An energy chain brings cables and air tubes to a lift that travels 375 mm. This bracket holds the chain's fixed end, level with the middle of the travel.

Datum: x from the lift's centre plane, y forward from the upright plate that carries the lift, z from the chain's fixed pivot; mm.
- Chain end: 28 wide, centred on x 138. Its flat foot faces forward at y 128, with two countersunk holes for M3 at x 133 and 143, z -19. Its cable-tie slots, z -29 to -37, must stay open.
- The chain's other strand and its bracket pass up and down between this foot and the plate: x up to 152, y 8.3 to 32.
- Plate: flat land from z -35 to 30, between two pockets.
- Housing walls: x 174 and y 151.
- Load: chain and lines, estimated below 10 N.
- Clean, enclosed, 10 to 40 °C.
- 300 a year.

The chain's moving strand runs between the fixed end and the plate, so a straight post from the plate would stand in its way. The bracket goes round it instead: a channel, open toward the lift, with one flange on the plate, a web beside the chain and a second flange in front.

It is laser-cut from 3 mm 5052 aluminium and bent twice. The web's inner face lies at x 155, 3 mm outside the passing bracket. The rear flange is 3 mm thick and its two M4 screws have low button heads, so 3.1 mm remain to whatever passes in front of them.

The chain's foot sits on the inner side of the front flange. The M3 threads are cut straight into the 3 mm sheet, six turns deep, enough for such a light load. On the 46 mm high web, 10 N at 128 mm give about 1 MPa.

The lower edge ends at z -26, 3 mm above the tie slots. The flanges' free corners are rounded to R4.

The part in OpenSCAD (millimetres):

```openscad
// Loop anchor. Holds the energy chain's fixed end at half of the lift's stroke.
// Here the plate's face toward the lift lies at y -12, forward is -y, and the chain's fixed pivot lies at z 460.

$fn = 96;
eps = 0.01;

clear_4 = 4.5;  // clearance hole for M4
plate_t = 12;
bracket_t = 3;

chain_inner_h = 15;
chain_width = 28;
chain_height = 20;
chain_radius = 48;
chain_x = 138;  // the fixed end's pivot
chain_y = -82 - chain_radius;
chain_z = 460;
chain_end_screws = [[19, -5], [19, 5]];  // below the pivot, across the chain

anchor_x = 158;
anchor_z = [434, 480];
anchor_screws = [[140, 443], [140, 471]];  // x, z

edge = chain_x - chain_width / 2;
front = chain_y - chain_height / 2 - bracket_t;
corner_r = 4;
run_out = 20;  // extra length beyond the trimmed edges

module rounded(low, high, r) {
    translate(low)
        offset(r = r) offset(delta = -r)
            square(high - low);
}

// The section of the bent sheet, open towards -x.
module folded(t, inside_r) {
    difference() {
        rounded([edge - run_out, front], [anchor_x, -plate_t], inside_r + t);
        rounded([edge - 2 * run_out, front + t], [anchor_x - t, -plate_t - t], inside_r);
    }
}

// The bracket's outline from the front, with the flanges' free corners rounded.
module outline() {
    rounded([edge, anchor_z[0]], [anchor_x + run_out, anchor_z[1]], corner_r);
}

// A hole that starts at y and goes towards the front.
module drilled(x, y, z, d, depth) {
    translate([x, y + eps, z])
        rotate([90, 0, 0])
            cylinder(d = d, h = depth + 2 * eps);
}

difference() {
    intersection() {
        translate([0, 0, anchor_z[0]])
            linear_extrude(height = anchor_z[1] - anchor_z[0])
                folded(bracket_t, bracket_t);
        translate([0, -plate_t + 1, 0])
            rotate([90, 0, 0])
                linear_extrude(height = -plate_t - front + 2)
                    outline();
    }
    for (p = anchor_screws)
        drilled(p[0], -plate_t, p[1], clear_4, bracket_t);
    for (p = chain_end_screws)
        drilled(chain_x - p[1], chain_y - chain_inner_h / 2, chain_z - p[0], 3, chain_height);
}
```
